Each end of a toy's rotating axle needs a round running surface where it passes through the plastic body. Distances are from the inner face of the body's wall, outward positive.

- Axle: hexagonal tube, 4.0 mm across flats, nickel plated so that it takes solder. It also carries 0.16 A at 3.7 V.
- Wall: 2 mm thick with a 5.8 mm bore, split along the axle, in ABS. For the mould's sake both faces lean 2 degrees toward the body's middle, up and down from the split; distances are taken at the split.
- Speed: up to 600 rpm, for some minutes at a time, without oiling by the owner.
- Radial load: little in flight. A fall on the ring, 24 N at 81.5 mm from the middle, puts 56 N on one wall.
- The part must also keep the axle from wandering sideways. One sits inside each wall, and 0.2 mm of play a side is wanted.
- It is fixed to the tube before any plastic is near.
- 400,000 a year.

A bare hexagon would run on its six corners and cut into the plastic. The collar makes it round. Free-cutting steel 1215, nickel plated like the axle, turns well and takes solder, so bar stock on an automatic lathe suits it. ABS is a poor bearing plastic, but it serves here, as the load in flight is little and the rubbing speed only 0.18 m/s.

Brass C360 would turn faster, but it holds about 3% lead, and the collar's outer end stands 0.1 mm out of the wall, where a child can touch it; the United States allows 0.01% in such parts of a children's toy. The steel, its plating and the solder, which shows at the same end, are all bought with their lead certified below that.

The journal is 5.6 mm, 0.2 under the bore. Overall length is 2.8 mm, of which the 2 mm wall uses its full width. In the fall that gives 56 / (5.6 x 2) = 5 MPa, which the plastic stands.

A flange, 6.6 mm across and 0.38 thick, cannot pass the bore. It sits 0.32 mm inside the wall at the split, and with its twin at the other end it holds the axle sideways. The wall leans 0.12 mm nearer at the flange's top and bottom, which leaves the 0.2 mm of play wanted. A flange 0.5 mm thick, with its inner end in the same place, would leave only 0.08 mm.

The hexagonal hole is broached to 4.05 mm, which leaves a thin gap for solder to creep into. Over the corners 0.46 mm of metal remains. The outer edge has a 0.15 mm chamfer so that it does not scrape the bore.

The model, in CadQuery:

```python
"""Collar. The bush that runs in the body's wall. Steel 1215, nickel plated.

z points outward along the axle; z = 0 is the flange's inner end, 0.7 inside the wall's inner face.
"""

import math

import cadquery as cq

COLLAR_D, COLLAR_L = 5.6, 2.8
COLLAR_FLANGE, COLLAR_FLANGE_T, COLLAR_AF, COLLAR_CHAMFER = 6.6, 0.38, 4.05, 0.15  # the flange clears the leaning wall by 0.2

collar = (
    cq.Workplane("XY")
    .circle(COLLAR_FLANGE / 2)
    .extrude(COLLAR_FLANGE_T)
    .union(cq.Workplane("XY").circle(COLLAR_D / 2).extrude(COLLAR_L))
    .faces(">Z")
    .edges()
    .chamfer(COLLAR_CHAMFER)
    .cut(cq.Workplane("XY").polygon(6, COLLAR_AF / math.cos(math.pi / 6)).extrude(COLLAR_L))
)

result = collar
```
